A grapple jaw turns on a 5.95 mm pin between two plates that are 25 mm apart. Its hub is only 9 mm wide, and something must keep it in the middle.

- One of these parts sits on the pin at each side of the hub, between the hub's 10 mm round face and a 3 mm thick ring that lies against the plate.
- The whole row needs 0.4 mm of side play, before paint.
- The hub rubs on it as the jaw turns. A load on an outer tine presses it endways with about 125 N.
- A moving link passes 5.9 mm from the pin's axis.
- Expect wet grit and some grease.
- Make 4,000 a year.

The row fixes the length: (25 - 9 - 0.4) / 2 - 3 = 4.8 mm. I hold it to 0.025 mm either way, since every width in the row eats into the play.

The outside is my choice between the hub face of 10 mm and the link, which allows 11.8 mm. I take 10.5 mm, so the sleeve covers almost the whole face and still clears the link by about 0.7 mm.

The bore is 6.1 mm, loose on the pin, because the sleeve only spaces and doesn't guide. A moulded plastic sleeve would do for 125 N, but grit would bed into it and wear the length away. I turn it from free-cutting steel bar and blacken it. All edges have a 0.3 mm chamfer.

The model, in FreeCAD:

```python
"""Pivot sleeve."""

import FreeCAD as App
import Part
from FreeCAD import Vector

SIDE_PLAY = 0.4         # of each jaw between the plates; 0.1 to 0.5 with their paint and every width at its limit
LEAD_IN = 0.3           # chamfer on all four round edges
HEAD_GAP = 25           # between the plates
SLEEVE_D = 10.5
SLEEVE_BORE = 6.1
RING_L = 3
HUB_L = 9               # the jaw's hub, over its two round faces
SLEEVE_L = (HEAD_GAP - HUB_L - SIDE_PLAY) / 2 - RING_L     # a sleeve and a ring each side centre the hub
outside = SLEEVE_D
inside = SLEEVE_BORE
length = SLEEVE_L

ring = Part.makeCylinder(outside / 2, length).cut(Part.makeCylinder(inside / 2, length))
ring = ring.makeChamfer(LEAD_IN, [e for e in ring.Edges if isinstance(e.Curve, Part.Circle)])

result = ring
Part.show(result)
```
